Two of these in each pool robot carry the rear roller, one at each end, so plan for 80,000 a year. The bearing runs under water, with sand about and no grease.

Take the chassis' side face as zero and count outward. The seat is a round bore, 30.1 mm at its mouth at +11 and 29.8 mm at −3, where the wall ends. The face round the mouth is 35.5 mm across. One side of the bore is open to the rear by a slot 16 mm wide.

The turning journal is 24 mm in diameter at +14.2, where it ends at a collar, and 23.3 mm at −6, where the roller's end face begins. The roller may float 1 mm toward either side. It turns at 51 rpm. If it jams, the track loads the journal with up to 230 N.

Sand and water rule out a rolling bearing at this price, and the speed is only about 0.06 m/s. A plain sleeve of HDPE needs no grease and does not swell. At 230 N over 24 × 17 mm, the pressure is about 0.6 MPa.

The bore tapers with the journal, which leaves 0.3 mm all round for grit to wash through. It also gives the core its draft.

A full press fit would close the bore by an uncertain amount. Instead, ten of twelve narrow ribs touch the seat, about 0.05 mm oversize on the radius, and crush to suit the moulded hole.

Two keys sit in the rear slot with 0.3 mm of play at each side, to keep the sleeve from turning with the journal. Their inner faces start 12 mm from the axis, so that the keys grow out of the barrel over their whole length and still stay clear of the bore. From 13.5 mm, they would miss the barrel by 0.02 mm at the flange and 0.4 mm at their tips and hang on the flange alone, and no mould steel can stand in such a slit. A 36 mm flange, 2.2 mm thick, stops it on the chassis and faces the wheel's collar with 1 mm of float. The inner end stops at −4, which leaves 2 mm to the roller.

The model, in CadQuery:

```python
"""Bearing sleeve."""

import cadquery as cq

JOURNAL_D = 24
SLEEVE_D = 30
SLEEVE_SEAT = 11
PLAY = 0.3  # running clearance of moulded pieces
SIDES = (-1, 1)

RIB_END = -3
DRAFT = 0.6

r, bore = SLEEVE_D / 2, JOURNAL_D / 2 + PLAY
depth = SLEEVE_SEAT - RIB_END
seat = cq.Plane(origin=(0, 0, SLEEVE_SEAT))

barrel = (
    cq.Workplane("XZ")
    .polyline([
        (bore - 0.3, -4),
        (r - 0.65, -4),
        (r - 0.4, SLEEVE_SEAT),
        (18, SLEEVE_SEAT),
        (18, SLEEVE_SEAT + 2.2),
        (bore, SLEEVE_SEAT + 2.2),
    ])
    .close()
    .revolve(360, (0, 0, 0), (0, 1, 0))
)

# twelve ribs, trimmed to a drafted round
envelope = cq.Workplane(seat).circle((SLEEVE_D + 0.19) / 2).extrude(-depth, taper=DRAFT)
ribs = (
    cq.Workplane(seat)
    .polarArray(r - 0.25, 15, 360, 12)
    .rect(2.5, 2.4)
    .extrude(-depth, taper=DRAFT)
    .intersect(envelope)
)

# keys in the seat's rear slot, rooted in the barrel
keys = (
    cq.Workplane(seat)
    .pushPoints([(r - 0.9, side * 6.65) for side in SIDES])
    .rect(4.2, 2.1)
    .extrude(-depth, taper=DRAFT)
)

result = barrel.union(ribs).union(keys)
```
